A bolted lid closes a hatch in a vehicle's deck, and the joint must keep out hose spray to IP65.

- The hatch is 435 x 690 mm with 25 mm corners. The lid overlaps it by 40 mm all round.
- Ten M8 bolts stand 21 mm outside the hatch's edge. From its centre they are at (±238.5, ±366), (0, ±366) and (±238.5, ±122). They screw into tapped holes right through the deck, and a bonded sealing washer under each head keeps water out of the lid's holes.
- Round each bolt stands a steel spacer ring, 16 mm across and 4 mm high, which sets the gap.
- Up to 500 kg may rest on the lid. The spacer rings carry it.
- Both faces are painted, laser-cut plate and not perfectly flat.
- The lid is opened for service and closed again on the same seal.
- Order quantity: 50 a year.

Painted welded plate is wavy, so the seal has to be soft and thick rather than hard and thin. Closed-cell EPDM foam takes up such unevenness and doesn't soak up water.

It is 6 mm thick and is pressed to the 4 mm of the spacer rings, a squeeze of one third. The rings stop it there whatever the bolts or the payload do, so it can recover when the lid is opened.

The frame is 515 x 770 mm outside and 40 mm wide, the full overlap. Bolt holes are 15.4 mm, slightly smaller than the 16 mm rings. The foam thus grips the rings and keeps them in place while the lid is off. At least 13 mm of unbroken foam remains between each hole and the hatch, and 11 mm between each hole and the outer edge. The 11 mm is the width that counts there, for water that got past it could follow the bolt's thread into the vehicle.

It is cut from sheet in one piece, so there are no joints to leak.

CAD program (OpenSCAD, mm):

```openscad
// Rear gasket, not yet squeezed. The hatch's centre is at x = -552.5, y = 0, and the underside at z = 0.

$fn = 96;

HATCH = [-770, -335, 345];  // aft, fore, half width
HATCH_CORNER = 25;
LID_LAP = 40;
LID_ROW = 21;
LID_SCREW_PITCH = 240;
GASKET_T = 6;
LIMITER_D = 16;

eps = 0.1;

// The screws round a hatch, evenly spaced along each edge, none at y = 0.
function lid_screws(hatch) =
    let (
        aft = hatch[0] - LID_ROW,
        fore = hatch[1] + LID_ROW,
        y = hatch[2] + LID_ROW,
        gaps = ceil((fore - aft) / LID_SCREW_PITCH)
    )
    concat(
        [for (i = [0:gaps], s = [-1, 1]) [aft + (fore - aft) * i / gaps, s * y]],
        [for (x = [aft, fore], s = [-1, 1]) [x, s * y / 3]]
    );

function hatch_middle(hatch) = (hatch[0] + hatch[1]) / 2;

module hatch_outline(hatch, lap = 0, corner = HATCH_CORNER) {
    length = hatch[1] - hatch[0] + 2 * lap;
    width = 2 * (hatch[2] + lap);
    translate([hatch_middle(hatch), 0])
        offset(r = corner)
            square([length - 2 * corner, width - 2 * corner], center = true);
}

module lid_outline(hatch, hole) {
    difference() {
        hatch_outline(hatch, LID_LAP, LID_LAP - LID_ROW);
        for (p = lid_screws(hatch))
            translate(p)
                circle(d = hole);
    }
}

difference() {
    linear_extrude(GASKET_T)
        lid_outline(HATCH, LIMITER_D - 0.6);
    translate([0, 0, -eps])
        linear_extrude(GASKET_T + 2 * eps)
            hatch_outline(HATCH);
}
```
